In a worm gearbox, a bronze worm wheel needs a pinion to carry it and to drive the next gear, at 468 rpm and with up to 0.18 N m in both directions. Both turn on a fixed, hardened 3 mm pin above a post; heights start at the post's top. The bronze wheel has a 4.5 mm bore and must sit from 0.7 to 4.7 mm. The next gear has 22 teeth, module 0.5, 20 degrees, lies 8.45 mm away and spans 10.4 to 12.4 mm; it must turn at half the speed. A boss at 12.7 mm limits the height. Grease is the only lubricant, and 50,000 are made each year.

Half speed from 22 teeth means 11 here. At 8.45 mm centres the pinion is shifted out by 0.4 module, which also keeps so small a pinion's roots thick.

C45 is turned, hobbed and hardened; then the bore is honed and the spigot ground. The bore is 3.03 mm, for 0.03 mm of play on the pin. Pressing the wheel on closes it by about 0.008 mm in the spigot, so about 0.02 mm of play is left there, and it still turns freely.

The lower 4.7 mm is a 4.52 mm spigot, a 0.02 mm press fit in the bronze. The teeth begin right above it, and their ends are the shoulder that sets the wheel's height. Their root circle is 4.65 mm, just larger than the spigot, so the hob runs out without cutting into it. The teeth continue to 12.4 mm, although only the top 2 mm mesh, because one straight cut is simplest. The thinnest wall between the lead-ins, in the spigot, is about 0.75 mm. At the spigot's foot the inner and outer lead-ins leave a ring 0.15 mm wide, which stands on the post.

CAD program (CadQuery, mm):

```python
"""Wheel pinion."""

from math import acos, cos, hypot, pi, radians, sin, tan
import cadquery as cq

HOUSING_H = 19.5
LEAD_IN = 0.3
PRESSURE_ANGLE, SHIFT = 20, 0.4  # degrees; the shift is outward, in modules
TOOTH_FILLET = 0.38  # the radius at each tooth's root, in modules (ISO 53)
FIRST_MODULE = 0.5
WHEEL_PINION_TEETH = 11
MOTOR_Z = 8.5
WHEEL_W, WHEEL_BORE, PRESS = 4, 4.5, 0.02
POST_TOP = 5.8  # like HOUSING_H, MOTOR_Z and GEAR_TOP, a height above the gearbox's underside; the part's own z = 0 is the post's top
SPIGOT_L = MOTOR_Z + WHEEL_W / 2 - POST_TOP
END_PLAY = 0.3
PIN_BOSS_H = 1
GEAR_TOP = HOUSING_H - PIN_BOSS_H - END_PLAY
SMALL_PIN_D = 3
PIN_PLAY = 0.03


def gear(module, teeth, width, shift=0.0, backlash=0.0):
    """Involute teeth with round roots; one tooth points along +X."""
    alpha = radians(PRESSURE_ANGLE)
    pitch = module * teeth / 2
    base, tip, root = pitch * cos(alpha), pitch + module * (1 + shift), pitch - module * (1.25 - shift)

    def flank(r, side, centre):
        roll = acos(min(base / r, 1))
        half = (pi / 2 + 2 * shift * tan(alpha) - backlash / module) / teeth + tan(alpha) - alpha - tan(roll) + roll
        return (r * cos(centre + side * half), r * sin(centre + side * half))

    radii = [base + (tip - base) * k / 6 for k in range(7)]
    outline = cq.Workplane("XY").moveTo(*flank(root, -1, 0))
    for k in range(teeth):
        here, gap, ahead = (2 * pi * (k + part) / teeth for part in (0, 0.5, 1))
        outline = (
            outline.lineTo(*flank(base, -1, here))
            .spline([flank(r, -1, here) for r in radii[1:]], includeCurrent=True)
            .threePointArc((tip * cos(here), tip * sin(here)), flank(tip, 1, here))
            .spline([flank(r, 1, here) for r in reversed(radii[:-1])], includeCurrent=True)
            .lineTo(*flank(root, 1, here))
            .threePointArc((root * cos(gap), root * sin(gap)), flank(root, -1, ahead))
        )
    return (
        outline.close()
        .extrude(width)
        .edges("|Z")
        .filter(lambda e: hypot(e.Center().x, e.Center().y) < root + 1e-3)
        .fillet(TOOTH_FILLET * module)
    )


height, spigot = GEAR_TOP - POST_TOP, WHEEL_BORE + PRESS
bore = SMALL_PIN_D + PIN_PLAY

teeth = gear(FIRST_MODULE, WHEEL_PINION_TEETH, height - SPIGOT_L, SHIFT).translate((0, 0, SPIGOT_L))
pinion = (
    cq.Workplane("XY")
    .circle(spigot / 2)
    .extrude(SPIGOT_L)
    .faces("<Z")
    .chamfer(LEAD_IN)
    .union(teeth)
    .faces("<Z")
    .workplane(origin=(0, 0, 0))
    .hole(bore)
)

# a lead-in at each mouth of the bore
result = (
    pinion.edges("%CIRCLE")
    .filter(lambda e: abs(e.radius() - bore / 2) < 1e-3)
    .chamfer(LEAD_IN)
)
```
